This plate stiffens a 230 mm circular test board from behind and carries the contact head through it. 300 a year.

Datum: board centre, on the face that touches the board.
- Hollow dowels stand in it, spigots 2 mm long: Ø4.99 at (0, ±21.5) for M3 screws; Ø6.99 at (−27.1, ±21.5) and (26.1, ±21.5) for M5.
- M2 screws at x = −33, −24, 0, 33, y = ±38 enter up to 3.4 mm.
- M2 docking screws at radii 92.5 and 102.5 mm on all diagonals; 2 mm pins at 85 and 96.5 mm on three. They may sit 0.4 mm off.
- Spring pins push the board with 1300 N, outside 78 mm radius. The head may move 10 µm.
- Room: 13 mm deep; beyond 78 mm radius only 10 mm lanes on the diagonals.
- Soldered ends stick out over x −25 to −15, y ±17, with capacitors among them, and beyond |x| = 39 or |y| = 42, out to 70 mm radius.
- A microscope looks through a central slot, 3 × 32 mm.
- 20 to 85 °C; the head's carriers are stainless 430. Under 0.8 kg.

Stiffness decides the thickness, and the room allows 13 mm. I take 12 mm stainless 430 plate and grind it to 11.4 mm. The steel matches the carriers, so heat does not work the dowel joints.

A full disc would cover the spring pins, so the plan is a 76 × 82 mm hub, which stops short of the outer solder joints, with four diagonal spokes. They taper from about 16 mm wide at the hub to 9 mm before they enter the lanes. Some joints lie under the spokes, so a 2 mm step round the hub clears them. The spokes return to full thickness where the docking screws clamp. Their holes are 2.8 mm, which takes up the 0.4 mm offset.

The outline, the 10 mm wide sight slot and the 11 × 35 mm relief are laser-cut. The plate is then stress-relieved and ground, because cutting leaves it bowed. All six dowel sockets, 3 mm deep for 2 mm spigots, are reamed in one set-up, since they place every contact row. The M2 threads are blind, 4.2 mm deep.

CAD program (CadQuery, mm):

```python
"""Backing plate. A hub behind the head, on four spokes that the docking screws clamp with the board.

The board lies on the face at z = BACK_T; the origin is on the far face.
"""

from math import cos, radians, sin
import cadquery as cq

DIAGONALS = (45, 135, 225, 315)
DOCK_SCREWS = [(r, a) for r in (92.5, 102.5) for a in DIAGONALS]  # radius, angle
DOCK_PINS = [(r, a) for r in (85, 96.5) for a in DIAGONALS[:3]]  # on three diagonals, so it cannot dock turned round
SIGHT_L = 32
BACK_W, BACK_L, BACK_T, BACK_R, BACK_SIGHT_W = 76, 82, 11.4, 3, 10
SPOKE = [(40, 9), (76, 4.5), (114, 4.5)]  # radius and half width; it runs between the tester pads to the rim
SPOKE_HOLE_D = 2.8  # clears the docking screws and pins wherever the board lies in its play on the hub
STEP_W, STEP_DEPTH = 20, 2  # the spokes stand off the soldered wire ends
RELIEF_X, RELIEF_W, RELIEF_L, RELIEF_R = -20, 11, 35, 3  # clears lands and capacitors
RAIL_Y = 38
RAIL_HOLES = (-33, -24, 0, 33)
RAIL_THREAD_L, RAIL_PILOT_D, RAIL_PILOT_L = 4.2, 1.6, 5.5
DOWEL_SPIGOTS = {3: 5, 5: 7}  # by thread
SOCKET_DEPTH = 3
OUTER_X = 21.6
SCREW_Y = 21.5
OUTPUT_BAR_SCREW_X = 5.5  # this and the next: outward from the outer contact rows, at OUTER_X
INPUT_BAR_SCREW_X = 4.5
SCREWS = {2: [(x, y) for y in (-RAIL_Y, RAIL_Y) for x in RAIL_HOLES],
          3: [(0, y) for y in (-SCREW_Y, SCREW_Y)],
          5: [(x, y) for x in (-OUTER_X - OUTPUT_BAR_SCREW_X, OUTER_X + INPUT_BAR_SCREW_X) for y in (-SCREW_Y, SCREW_Y)]}


def polar(radius, angle):
    return radius * cos(radians(angle)), radius * sin(radians(angle))


def rounded_block(width, length, height, radius):
    return cq.Workplane("XY").box(width, length, height, centered=(True, True, False)).edges("|Z").fillet(radius)


plate = cq.Workplane("XY").box(BACK_W, BACK_L, BACK_T, centered=(True, True, False))
spoke = (
    cq.Workplane("XY")
    .polyline([(r, -half) for r, half in SPOKE] + SPOKE[::-1])
    .close()
    .extrude(BACK_T)
)
for angle in DIAGONALS:
    plate = plate.union(spoke.rotate((0, 0, 0), (0, 0, 1), angle))
plate = plate.edges("|Z").fillet(BACK_R)

sight = cq.Workplane("XY").slot2D(SIGHT_L, BACK_SIGHT_W, 90).extrude(BACK_T)
relief = rounded_block(RELIEF_W, RELIEF_L, BACK_T, RELIEF_R).translate((RELIEF_X, 0, 0))
step = (
    rounded_block(BACK_W + 2 * STEP_W, BACK_L + 2 * STEP_W, STEP_DEPTH, BACK_R + STEP_W)
    .cut(rounded_block(BACK_W, BACK_L, STEP_DEPTH, BACK_R))
    .translate((0, 0, BACK_T - STEP_DEPTH))
)
plate = plate.cut(sight).cut(relief).cut(step)

top = cq.Workplane("XY", origin=(0, 0, BACK_T))
plate = (
    plate.copyWorkplane(top)
    .pushPoints(SCREWS[2])
    .cboreHole(RAIL_PILOT_D, 2, RAIL_THREAD_L, RAIL_PILOT_L)
)
for thread, spigot in DOWEL_SPIGOTS.items():
    plate = plate.copyWorkplane(top).pushPoints(SCREWS[thread]).cboreHole(thread, spigot, SOCKET_DEPTH)
plate = (
    plate.copyWorkplane(top)
    .pushPoints([polar(*place) for place in DOCK_SCREWS + DOCK_PINS])
    .hole(SPOKE_HOLE_D)
)

result = plate
```
